This is one long side of a roller conveyor that presents 50 kg sacks to a gripper. Measure along from the first roller's axis and up from the floor.

- 23 rollers, 50 mm in diameter and 85 mm apart, have their axles at 343 mm. The axles end at your inner face with M8 threads.
- The tenth roller is driven. Its M12 × 1 axle end has flats 11 mm apart and reacts 5 N m.
- In the middle of the first eleven gaps, gripper fingers 18 mm wide swing through your plane, down to 312 mm.
- Legs with tops at 245 mm stand at 42.5, 1,402.5 and 1,827.5 mm. They reach 48 mm inboard of your inner face.
- Outside pads take M6 screws at heights of 264 and 282 mm, at 1,487.5, 1,657.5 and 1,742.5 mm.
- An end stop is welded on at −30 mm.

The sides' inner faces stand 650 mm apart, and the sack's middle lies 240 mm from yours. So you carry 410 / 650 of its 490 N, 309 N. Dusty hall. 60 a year.

The side has to hold rollers and yet let fingers through, so it becomes a comb. It is laser-cut from 4 mm S235, folded once and painted; the cutting makes the notches at no extra tooling.

The web runs from 245 to 365 mm, below the rollers' tops. The flange at its foot is 54 mm wide and covers the legs for welding.

Each notch is 39 mm wide with its floor at 295 mm. That leaves a finger 10.5 mm on each side and 17 mm below. The same notch runs on through all 22 gaps. Between notches, 46 mm teeth carry the 9 mm axle holes.

Under the notches a 50 mm high angle remains. Over the 1,360 mm between legs it takes 309 × 1,360 / 4 = 105 N m, about 40 MPa.

The driven roller's flats drop into an 11.2 mm slot, open at the top, which holds them against the motor's torque.

The model, in CadQuery:

```python
"""Comb side. x runs from the first roller to the last; the fingers swing through its notches."""

import cadquery as cq

CLEAR = {4: 4.5, 5: 5.5, 6: 6.6, 8: 9, 10: 11, 12: 13.5, 16: 17.5}
EDGE_BREAK, CORNER_R = 0.3, 2  # on the cut edges and corners that a hand meets

FINGER_PITCH = 85
ROLLERS = 23
ROLLER_Z = 343
MOTOR_ROLLER = 9
ROLLER_YS = [-k * FINGER_PITCH for k in range(ROLLERS)]
MOTOR_STUB, MOTOR_SLOT = (12, 1, 11, 18, 6), 11.2  # the motor roller's hollow axle end: thread, pitch, across flats, length, bore
SIDE_T = 4
SIDE_LOW = 245
SIDE_TOP = 365
SIDE_FLANGE = 54
SIDE_END = 30
NOTCH_W, NOTCH_LOW = 39, 295
SIDE_PAD_Z = SIDE_LOW + 2 * SIDE_T
GUIDE_POST_YS = [-k * FINGER_PITCH for k in (17.5, 20.5)]
PAD_SCREWS, PAD_YS = (11, 29), (*GUIDE_POST_YS, -19.5 * FINGER_PITCH)


def is_cut_edge(edge):
    """An edge on either side of the sheet. Screw holes stay square."""
    across = abs(edge.Length() - SIDE_T) < 1e-3
    bend_line = abs(edge.Length() - SIDE_L) < 1e-3 and edge.Center().y < SIDE_FLANGE - 1e-3
    return not (across or bend_line or edge.IsClosed())


SIDE_L = SIDE_END * 2 - ROLLER_YS[-1]
SIDE_PAD_HOLES = [(-y, SIDE_PAD_Z + z) for y in PAD_YS for z in PAD_SCREWS]

# the bent sheet, with the inner radius SIDE_T
part = (
    cq.Workplane("YZ", origin=(-SIDE_END, 0, 0))
    .moveTo(0, SIDE_TOP)
    .lineTo(0, SIDE_LOW + 2 * SIDE_T)
    .tangentArcPoint((2 * SIDE_T, SIDE_LOW), relative=False)
    .lineTo(SIDE_FLANGE, SIDE_LOW)
    .lineTo(SIDE_FLANGE, SIDE_LOW + SIDE_T)
    .lineTo(2 * SIDE_T, SIDE_LOW + SIDE_T)
    .tangentArcPoint((SIDE_T, SIDE_LOW + 2 * SIDE_T), relative=False)
    .lineTo(SIDE_T, SIDE_TOP)
    .close()
    .extrude(SIDE_L)
)

notches = (
    cq.Workplane("XZ")
    .pushPoints([(FINGER_PITCH / 2 - y, NOTCH_LOW + SIDE_TOP / 2) for y in ROLLER_YS[:-1]])
    .rect(NOTCH_W, SIDE_TOP)
    .extrude(-SIDE_T)
    .edges("|Y")
    .fillet(4)
)
# holds the motor roller's flats against its torque
motor_slot = (
    cq.Workplane("XZ")
    .center(-ROLLER_YS[MOTOR_ROLLER], ROLLER_Z - MOTOR_STUB[0] / 2 + SIDE_TOP / 2)
    .rect(MOTOR_SLOT, SIDE_TOP)
    .extrude(-SIDE_T)
    .edges("|Y")
    .fillet(2)
)
roller_holes = (
    cq.Workplane("XZ")
    .pushPoints([(-y, ROLLER_Z) for y in ROLLER_YS])
    .circle(CLEAR[8] / 2)
    .extrude(-SIDE_T)
)
pad_holes = (
    cq.Workplane("XZ")
    .pushPoints(SIDE_PAD_HOLES)
    .circle(CLEAR[6] / 2)
    .extrude(-SIDE_T)
)
part = part.cut(notches).cut(roller_holes).cut(motor_slot).cut(pad_holes)

part = part.edges("|Y").edges(">Z").fillet(CORNER_R)
result = part.edges().filter(is_cut_edge).chamfer(EDGE_BREAK)
```
